People near a security drone must hear the pilot through a small loudspeaker that faces the floor. This part holds it under the frame plate and closes off its back, so that sound from behind doesn't cancel sound from the front.

- Datum: the plate's underside, at the loudspeaker's axis.
- Loudspeaker: 36 mm across, 5 mm deep, with a rim 2 mm thick; 7 g.
- The plate has M3 threads, 3 mm deep, at x = ±24.5.
- Four M2 screw heads, 3.8 mm wide and 2 mm tall, stand out of the plate on a 20 mm square about the axis.
- The belly plate with its sound openings lies 25 mm below. Two M3 screw ends stand 5 mm up from it, at x = ±13.5, y = 6.9.
- A twin lead of 1 mm cores leaves toward -y.
- Indoors; 300 a year.

A deeper back volume helps a small loudspeaker, so the cup uses most of the 25 mm: it is 19 mm deep, and leaves 6 mm for sound to spread to the belly openings. Over the two screw ends only 1 mm is left, so the cup can't go deeper. Inside it is 34 mm across and 15 mm tall behind the seat, about 14 cm³ before the loudspeaker's own back.

The loudspeaker drops into a seat 36.3 mm wide and 2 mm deep, flush with the rim, and is glued on a ledge.

Two ears, 2 mm thick, take the M3 screws. The roof is also 2 mm, and has four 4.6 mm holes for the M2 heads, so it lies flat against the plate, which covers the holes. A 4 mm hole in the side passes the lead. The two cores alone would leave about 11 mm² of it open and let sound out from behind, so a dab of silicone seals it round the lead before the cup goes on the plate. The silicone is a neutral-cure one, as the acid from the common kind attacks copper.

It prints in PETG with the roof and ears on the bed and the mouth upward, so the cavity needs no supports.

The part in CadQuery (millimetres):

```python
"""Speaker cup."""

import cadquery as cq

m3_free = 3.4
video_pitch = 20
cup_d = 40
cup_h = 19
cup_wall = 2
cup_screw_x = 24.5
cup_ear_d = 8
speaker_d = 36

# closed back for the speaker
seat_r, wall_r = speaker_d / 2 + 0.15, cup_d / 2 - cup_wall - 1
cup = (
    cq.Workplane("XZ")
    .polyline([(0, 0), (cup_d / 2, 0), (cup_d / 2, -cup_h), (seat_r, -cup_h), (seat_r, 2 - cup_h), (wall_r, 2 - cup_h), (wall_r, -cup_wall), (0, -cup_wall)])
    .close()
    .revolve(360, (0, 0, 0), (0, 1, 0))
)
ears = cq.Workplane("XY").slot2D(2 * cup_screw_x + cup_ear_d, cup_ear_d).extrude(-cup_wall)
cup = (
    cup.union(ears)
    .faces(">Z")
    .workplane(origin=(0, 0, 0))
    .pushPoints([(cup_screw_x, 0), (-cup_screw_x, 0)])
    .hole(m3_free, cup_wall)
    .rarray(video_pitch, video_pitch, 2, 2)  # room for the M2 screw heads
    .hole(2 * 2.3, cup_wall)
)

# way for the lead, sealed round it with neutral-cure silicone
lead = cq.Workplane("XZ", origin=(0, 0, -9)).circle(2).extrude(cup_d)
cup = cup.cut(lead)

result = cup
```
